A cooking head that one cook tilts by hand, 54.5 degrees each way, hangs on two pivots, and the left one must also let its cables through: leads of 4, 6, 6 and 8 mm in a rubber sleeve with a 1 mm wall. Measured outward from the head's side, the head offers a 28 mm hole through 6.2 mm of metal with four M5 threads on a 34 mm square, and a fixed bronze bush for a 30 mm journal has its flanged face at 10 mm and its end at 28.5, with a cable duct opening at 29. It carries up to 400 N in steam and heat, must keep the head from drifting sideways, and is needed 1,000 times a year.

The cables set the bore. At 22 mm, less the sleeve, 20 mm remain, and the four leads fill 38% of that, so they can twist freely as the head tilts. Both ends of the bore are eased so that no edge cuts the sleeve.

I turn it from 304 bar, with journal, flange and bore in one chucking so that they run true to each other. The journal is 29.94 mm, which leaves a 4 mm wall. With 400 N at the middle of the bush, the bending stress is about 2 MPa.

A 60 mm flange, 5.5 mm thick, takes the four M5 screws, while a 4 mm long pilot in the head's hole centres it. Beyond the flange a 37 mm shoulder ends at 9.6 mm, 0.4 short of the bush's face, and stops sideways drift. The journal ends at 28 mm, so it never rubs in the duct.

The model, in CadQuery:

```python
"""Trunnion left. Hollow, with eased ends, for the cables."""

import cadquery as cq

CLEAR = {3: 3.4, 4: 4.5, 5: 5.5, 6: 6.6, 8: 9, 10: 11, 12: 13.5}
HALF = 265
DUCT_DEEP = 18
JOURNAL_D = 30
RUN_PLAY = 0.06
TRUNNION_FLANGE, TRUNNION_PILOT, TRUNNION_SHOULDER, TRUNNION_BORE, TRUNNION_PITCH = (60, 5.5), (28, 4), (37, 9.6), 22, 34
HEAD_R = 218


def turned(profile):
    """Revolves a profile of (diameter, z) about Z."""
    return cq.Workplane("XZ").polyline([(d / 2, z) for d, z in profile]).close().revolve(360, (0, 0, 0), (0, 1, 0))


def trunnion_profile(length):
    """From the pilot that enters the head, over flange and thrust shoulder, to the journal's end; z = 0 lies on the shell."""
    (flange_d, flange_t), (pilot_d, pilot_l), (shoulder_d, shoulder_z), journal = TRUNNION_FLANGE, TRUNNION_PILOT, TRUNNION_SHOULDER, JOURNAL_D - RUN_PLAY
    return [(pilot_d - 1.3, -pilot_l), (pilot_d - 0.3, 0.5 - pilot_l), (pilot_d - 0.3, 0), (flange_d, 0), (flange_d, flange_t), (shoulder_d, flange_t), (shoulder_d, shoulder_z),
            (journal, shoulder_z), (journal, length - 0.5), (journal - 1, length)]


TRUNNION_LEFT_L = HALF - DUCT_DEEP - HEAD_R - 1
TRUNNION_WAY = [(TRUNNION_BORE + 3, TRUNNION_LEFT_L), (TRUNNION_BORE, TRUNNION_LEFT_L - 1.5), (TRUNNION_BORE, 1 - TRUNNION_PILOT[1]), (TRUNNION_BORE + 2, -TRUNNION_PILOT[1])]

trunnion_screws = (
    cq.Workplane("XY")
    .rarray(TRUNNION_PITCH, TRUNNION_PITCH, 2, 2)
    .circle(CLEAR[5] / 2)
    .extrude(TRUNNION_FLANGE[1])
)
trunnion = turned(trunnion_profile(TRUNNION_LEFT_L) + TRUNNION_WAY).cut(trunnion_screws)

result = trunnion
```
